We need the lower jaw that clamps the four arm roots of a quadcopter up against its main plate. Datum: the middle of the motor square, x and y along its sides.

- Arms lie on the diagonals, 15.5 mm wide and 6 mm thick, flat on your upper face.
- In each quarter, M3 screws come from below at (34.5, 34.5), (23, 9) and (16, 31). A root bears on you to at least 4 mm round each screw axis and along narrow legs that join these places; between the legs it is hollow.
- Four M3 socket screws on a 30.5 mm square have their heads, 5.5 mm across, above you. A 2.5 mm key must reach them from below.

Full thrust is 23.5 N upward at each motor, 170 mm from the middle. The piece is the aircraft's underside, lands on gravel and should be light. 15,000 a year.

Thrust levers each root about its outermost screw, 49 mm from the middle: 23.5 N x 121 mm = 2.84 N m. The inner screws lie about 21 mm further in, so they and the brace hold some 136 N per arm.

That suits 3 mm 6061-T6 plate, routed and anodised. Steel of that thickness would weigh nearly three times as much. The outline follows the four roots and draws in between them.

Where the roots bear, the brace keeps its full 3 mm. Between these lands the upper face is pocketed 2 mm deep, which leaves a 1 mm floor that ties the lands together and closes the underside to gravel. The pocket also leaves a full-height boss at each stack screw.

The twelve clamp holes are 3.2 mm. The four holes under the stack screws are 5.5 mm: the key passes easily.

The part in CadQuery (millimetres):

```python
"""Brace."""

import math
import cadquery as cq

QUARTERS = [(1, -1), (1, 1), (-1, 1), (-1, -1)]  # front left, rear left, rear right, front right
BRACE_T = 3
M3_CLEAR = 3.2
STACK_PITCH = 30.5  # standard 30.5 x 30.5 M3 flight stack
STACK_ACCESS_D = 5.5
ROOT_NUTS = [(34.5, 34.5), (23, 9)]  # screws here pass through the brace into nuts in the main plate
ROOT_POST = (16, 31)
ARM_W = 15.5
ARM_EDGE = ARM_W / math.sqrt(2)  # x - y along an arm's flank
PLATE_POCKET_DEPTH = 2  # in the faces of brace and main plate that lie on the arms
FLANK = [(29, 12.7, 2), (36.8, 20.5, 2), (36.8, 36.8 - ARM_EDGE, 2)]
WAIST = [(30.5, 4, 2), (29, 6, 2)]
SHOULDER = [(36 - ARM_EDGE, 36, 2), (14, 36, 3), (4.5, 26.5, 2)]
BRACE_QUARTER = [*WAIST, *FLANK, (46.5, 46.5 - ARM_EDGE, 3), (45, 40.5, 3), (43 - ARM_EDGE, 43, 1), *SHOULDER]
ROOT_HOLLOW = [(24, 13.5, 2), (32.5, 22, 2), (32.5, 28.5, 2), (29.5, 31.5, 2), (20.5, 31.5, 2), (20.5, 26.5, 2), (10.5, 26.5, 2), (3.5, 19.5, 2)]  # between a root's three screws
POCKET_QUARTER = [(18.5, 10.5, 2), (10.5, 10.5, 4.5), (10.5, 20, 4.5), (20, 20, 4), (20, 13.5, 2), *ROOT_HOLLOW]  # round the stack screw's boss


def with_x_mirror(corners):
    return [*corners, *((-x, y, r) for x, y, r in reversed(corners))]


def y_mirror(corners):
    return [(x, -y, r) for x, y, r in reversed(corners)]


def in_quarters(*points):
    return [(sx * x, sy * y) for x, y in points for sx, sy in QUARTERS]


def outline(workplane, corners):
    """A closed wire through corners (x, y, radius), each rounded to its radius."""
    points = [cq.Vector(x, y) for x, y, _ in corners]
    wire = workplane
    for k, (p, (_, _, r)) in enumerate(zip(points, corners)):
        back = (points[k - 1] - p).normalized()
        on = (points[(k + 1) % len(points)] - p).normalized()
        half = back.getAngle(on) / 2
        reach = r / math.tan(half)
        start = p + back * reach
        middle = p + (back + on).normalized() * (r / math.sin(half) - r)
        end = p + on * reach
        wire = wire.lineTo(start.x, start.y) if k else wire.moveTo(start.x, start.y)
        wire = wire.threePointArc((middle.x, middle.y), (end.x, end.y))
    return wire.close()


brace = (
    outline(cq.Workplane("XY"), with_x_mirror([*y_mirror(BRACE_QUARTER), *BRACE_QUARTER]))
    .pushPoints(in_quarters(*ROOT_NUTS, ROOT_POST))
    .circle(M3_CLEAR / 2)
    .rarray(STACK_PITCH, STACK_PITCH, 2, 2)
    .circle(STACK_ACCESS_D / 2)
    .extrude(BRACE_T)
)

plate_pocket = outline(
    cq.Workplane("XY", origin=(0, 0, BRACE_T)),
    with_x_mirror([*y_mirror(POCKET_QUARTER), *POCKET_QUARTER]),
).extrude(-PLATE_POCKET_DEPTH)

result = brace.cut(plate_pocket)
```
